- Insulates one end of a solder pot, between the pot's end wall and a folded steel jacket. Solder at 270 °C, 300 at most. The end of the heating plate under the pot, 350 °C at most, touches the board's inner face at heights 30 to 45.
- Datum: the jacket's floor, upper face, and the pot's middle plane.
- The gap is 35 mm deep. Insulation on both sides leaves 376 mm of width. A welded bar overhangs it at height 215, with weld beads up to 4 mm below it. The jacket's bottom fold has an inner radius of 2 mm.
- Only at the rear end do these pass through:
  - a drain valve's 22 mm neck, at the middle, height 63;
  - heater leads, 110 mm to one side at height 37.5, and 179 mm to both sides at 158. The jacket's holes for them are 16 mm and have bare edges;
  - the tips of two M4 screws, 2 mm long, at the middle, heights 116 and 200.
- No load but its own weight.
- Two per pot, 240 a year.

Ceramic fibre board stands the heating plate's 350 °C for good, keeps its shape upright without fixings, and can be routed to size with all its holes.

It fills the 35 mm gap, since an air space would let heat rise past it. At about 0.1 W/mK the loss is 0.1 x 0.376 x 0.211 x 230 / 0.035 = 52 W, little for a pot.

The height is 211 mm, which stops 4 mm under the bar and clears its weld beads. A 2 mm chamfer along the lower outer edge clears the jacket's fold; without it the board would stand off the wall.

The lead holes are 12 mm, smaller than the jacket's 16. The board thus holds the leads 2 mm away from the bare steel edges. The drain's hole is 24 mm for its 22 mm neck, and two 8 mm holes take the screw tips.

Only the rear end needs holes, but I drill every board alike. One part then fits both ends, and at the front the jacket's closed wall covers the holes.

The model, in CadQuery:

```python
"""End lagging."""

import cadquery as cq

SHEET = 2
POT, POT_WALL = (340, 720, 180), 3  # inside
JACKET = (420, 800, 227)
BOTH = (-1, 1)

POT_OUT, POT_FOOT = POT[0] / 2 + POT_WALL, -POT[2] - POT_WALL
JACKET_FOOT, RIM_BAR, PLATE_HEATER = -POT_WALL - JACKET[2], (20, 10), 15
JACKET_IN = (JACKET[0] / 2 - SHEET, JACKET[1] / 2 - SHEET)
BEAD_ROOM = 4  # under the rim bars, for their fillet welds
LAGGING_H = JACKET[2] - SHEET - RIM_BAR[1] - BEAD_ROOM
DRAIN_Z = 15 - POT[2]
LEAD_Z = -70
LEAD_HOLE = 12
JUNCTION_HOLES = 84
DRAIN_HOLE = 24
HEATER_LEADS = [(110, POT_FOOT - PLATE_HEATER / 2), *[(i * (POT_OUT + 6), LEAD_Z) for i in (1, -1)]]  # (x, z)

thickness = JACKET_IN[1] - POT[1] / 2 - POT_WALL
board = (
    cq.Workplane("XY")
    .box(2 * (POT_OUT + PLATE_HEATER), thickness, LAGGING_H, centered=(True, True, False))
    .edges(">Y and <Z")
    .chamfer(SHEET)
)
for d, spots in (
    (DRAIN_HOLE, [(0, DRAIN_Z)]),
    (LEAD_HOLE, HEATER_LEADS),
    (8, [(0, LEAD_Z + j * JUNCTION_HOLES / 2) for j in BOTH]),
):
    board = board.cut(
        cq.Workplane("XZ", origin=(0, thickness / 2, -JACKET_FOOT - SHEET))
        .pushPoints(spots)
        .circle(d / 2)
        .extrude(thickness)
    )

result = board
```
